In a stalk cutter, an air cylinder's rod must swing two jaws shut and draw them open again, through a piece fixed to the rod's end. Taking that end face as x = 0, the 12 mm rod has an M6 thread on its axis and moves 10 mm; the jaws' rollers, 6 mm in diameter and 10 mm long, lie at (11.5, ±7.7) with the jaws open and at (1.5, ±12.5) with them shut. The rod pushes with up to 295 N. There is 40 mm of width between side plates and 10.4 mm of height in the jaws' forks; the cylinder's face lies at x = -5 when the rod is in, and the jaws leave room to x = 14 when it is out. It works greased in damp air, thousands of times a day, and 30 are made a year.

Each roller has to follow a line from its open to its shut place. I cut that line as a straight slot at 26° to the rod, so the leverage stays nearly the same over the stroke. A slot also pulls the jaws open, which a plain ramp cannot.

Each roller presses with 295 / 2 / sin 25.6° = 340 N on a line contact. That calls for hardened steel, and the damp for stainless, so the wedge is 420. Both 6.2 mm tracks are milled in one set-up, to keep the jaws in step, before hardening.

The tracks open at the front, so the rollers can enter. At the shut end they reach 1.6 mm behind the rod's face, so the body extends back to x = -4, with a 16.5 mm notch round the rod. That still clears the cylinder by 1 mm.

It is 37 mm wide at most and 10 mm thick. An M6 thread runs right through for the stud.

The model, in CadQuery:

```python
"""Wedge. Its seat on the rod's end lies on x = 0. Two straight tracks spread the jaws' tails, with nearly the same leverage over the whole stroke, and draw them in again."""

import math

import cadquery as cq

CYLINDER_X = 110
CYLINDER_L = 32.5
STROKE = 10
ROD_OUT = 5
ROD_M = 6
ROD_END = CYLINDER_X + CYLINDER_L + ROD_OUT
PIVOT = (176, 10)
JAW_OPEN = 16
JAW_TAIL = (-17, 2.5)
ROLLER_D = 6
WEDGE_X, WEDGE_W, WEDGE_T, WEDGE_NOTCH, TRACK_PLAY = (-4, 3.5, 13.5), (37, 28), 10, (16.5, 2.2), 0.2  # from the rod's end
TRACK = [
    cq.Vector((cq.Location((*PIVOT, 0), (0, 0, 1), angle) * cq.Location((*JAW_TAIL, 0))).toTuple()[0]) - cq.Vector(ROD_END + travel, 0, 0)
    for angle, travel in ((JAW_OPEN, 0), (0, STROKE))
]  # a roller on the wedge: open, shut

(rear, hip, front), (wide, narrow), (notch, r), (mouth, end) = WEDGE_X, WEDGE_W, WEDGE_NOTCH, TRACK
track_w = ROLLER_D + TRACK_PLAY
run = end - mouth
middle = (mouth + end) * 0.5

track = (
    cq.Workplane("XY")
    .center(middle.x, middle.y)
    .slot2D(run.Length + track_w, track_w, math.degrees(math.atan2(run.y, run.x)))
    .extrude(WEDGE_T / 2, both=True)
)
track = track.union(
    cq.Workplane("XY")
    .center(front, mouth.y)
    .slot2D(2 * (front - mouth.x) + track_w, track_w)
    .extrude(WEDGE_T / 2, both=True)
)
seat = cq.Workplane("XY").box(-2 * rear, notch, WEDGE_T).edges("|Z").fillet(r).translate((rear, 0, 0))

wedge = (
    cq.Workplane("XY")
    .polyline([
        (rear, -wide / 2), (hip, -wide / 2), (front, -narrow / 2),
        (front, narrow / 2), (hip, wide / 2), (rear, wide / 2),
    ])
    .close()
    .extrude(WEDGE_T / 2, both=True)
    .cut(track)
    .cut(track.mirror("XZ"))
    .cut(seat)
    .cut(cq.Workplane("YZ").circle(ROD_M / 2).extrude(front))
)

result = wedge
```
